A vibrating drive stands on a 15 mm plate that must be levelled by hand at three points. This part sets the height at one of them. It stands on the flat top of a fixed pillar, the datum, and works in an M16 x 1.5 thread in the plate, whose underside is nominally 18 mm up and must move 10 mm either way. A thin nut, 8 mm high and 24 mm across flats, locks it on top of the plate. An M8 bolt passes down its middle into the pillar and pulls with 10 kN; it needs 1 mm of float all round, because the plate tilts. The bolt's spring washer is 18 mm across. Yearly need: 180.

The plate has to climb while the M8 bolt holds everything down, so the part is a hollow screw: M16 x 1.5 outside, 10 mm bore inside for the 1 mm float. I turn it from hexagon bar in free-cutting steel and zinc plate it.

The plate at its highest puts the top of the lock nut at 18 + 10 + 15 + 8 = 51 mm. The thread therefore runs to 52 mm, followed by a 4 mm relief under the head. The head is 24 mm across flats, so one spanner size fits it and the nut, and it carries the 18 mm washer right out to its rim.

The relief is the weakest section, 13.8 mm outside and 10 inside, or 71 mm². The pull of 10 kN presses it with 141 MPa, well below the yield of drawn bar. A 1 mm chamfer starts the thread.

The model, in CadQuery:

```python
"""Push bolt."""

import math

import cadquery as cq

PUSH_M = 16
PUSH_L = 56
PUSH_HEAD = 9
PUSH_AF = 24
PUSH_BORE = 10

PUSH_RELIEF = (PUSH_M / 2 - 1.1, 4)

r, (neck, width) = PUSH_M / 2, PUSH_RELIEF
shank = (
    cq.Workplane("XZ")
    .polyline([(0, 0), (r - 1, 0), (r, 1), (r, PUSH_L - width), (neck, PUSH_L - width), (neck, PUSH_L), (0, PUSH_L)])
    .close()
    .revolve(360, (0, 0, 0), (0, 1, 0))
)
head = (
    cq.Workplane("XY")
    .workplane(offset=PUSH_L)
    .polygon(6, PUSH_AF / math.cos(math.pi / 6))
    .extrude(PUSH_HEAD)
)
bore = cq.Workplane("XY").circle(PUSH_BORE / 2).extrude(PUSH_L + PUSH_HEAD)
bolt = shank.union(head).cut(bore)

result = bolt
```
